Laboratories lead their own temperature probes into a freezer through its insulated back. This part lines that passage. Depths are in mm from the back panel's outer face toward the chamber.

- A bundle of leads 25 across must pass.
- Back panel: 1 thick, hole 38.3 across. Chamber wall: inner face at depth 72, hole 35.1 across. Nothing may stand out into the chamber.
- Liquid foam is poured round the part and must not enter the passage or leak out at the back.
- A rubber cap shuts each mouth. Its plug is 12 long and 30.7 across, with a sealing ring of 31.1; its rim is 41 across.
- Pulling a cap out takes about 55 N.
- A soft foam plug, 32 across and 44 long, is pressed in between.
- The chamber is at -30 °C, the room at up to 35 °C; heat through the part should stay below 0.1 W.
- Yearly number: 3,000.

A steel tube would join the warm panel to the cold wall and carry about 12 W. In PVC the same ring passes 0.17 × 260 mm² × 65 K / 72 mm = 0.04 W. I mould it, since tube and rim then come in one piece.

The bore is 30 mm at its narrowest, 5 mm more than the leads. Two pins form it, one from each half of the mould, and meet near the middle. So it opens by 0.35 mm a side toward both mouths, and both caps find the same 30.7 mm. One long pin would make the mouths unequal.

The outside tapers from 36.1 to 34.7 mm toward the chamber. The tip enters the wall's hole with 0.2 mm a side, too little for much foam to escape, and ends flush at 72 mm. Walls are 2 to 2.7 mm thick.

The rim, 48 mm across and 2 mm thick, covers the panel's hole by almost 5 mm all round. It is bedded in sealant and gives the outer cap its seat.

The model, in FreeCAD:

```python
"""Port sleeve. Its rim lies on the back panel, and its tip stands in the liner's hole."""

import FreeCAD as App
import Part
from FreeCAD import Vector

DEPTH = 712
ROOM_Y = (26, 640)
PORT_D = 30
PORT_WALL = 2
PORT_FLANGE = 24
PORT_RIM = 2
PORT_DRAFT = 0.35
PORT_R = PORT_D / 2 + PORT_DRAFT + PORT_WALL  # the sleeve's outside at the liner


def turned(*profile):
    """Revolves an outline in (r, z)."""
    points = [Vector(x, 0, z) for x, z in profile]
    face = Part.Face(Part.makePolygon(points + points[:1]))
    return face.revolve(Vector(0, 0, 0), Vector(0, 0, 1), 360)


def rounded(piece, radius, r, z):
    """Fillets the circular edge at (r, z)."""
    edges = [e for e in piece.Edges if isinstance(e.Curve, Part.Circle)
             and abs(e.Curve.Radius - r) < 1e-4 and abs(e.Curve.Center.z - z) < 1e-4]
    return piece.makeFillet(radius, edges)


PORT_L = DEPTH - ROOM_Y[1]

r, root = PORT_D / 2, PORT_R + 2 * PORT_DRAFT

result = turned((r + PORT_DRAFT, -PORT_RIM), (PORT_FLANGE, -PORT_RIM), (PORT_FLANGE, 0), (root, 0), (PORT_R, PORT_L), (r + PORT_DRAFT, PORT_L), (r, (PORT_L - PORT_RIM) / 2))
result = rounded(result, 1.5, r + PORT_DRAFT, -PORT_RIM)
result = rounded(result, 1, root, 0)

Part.show(result)
```
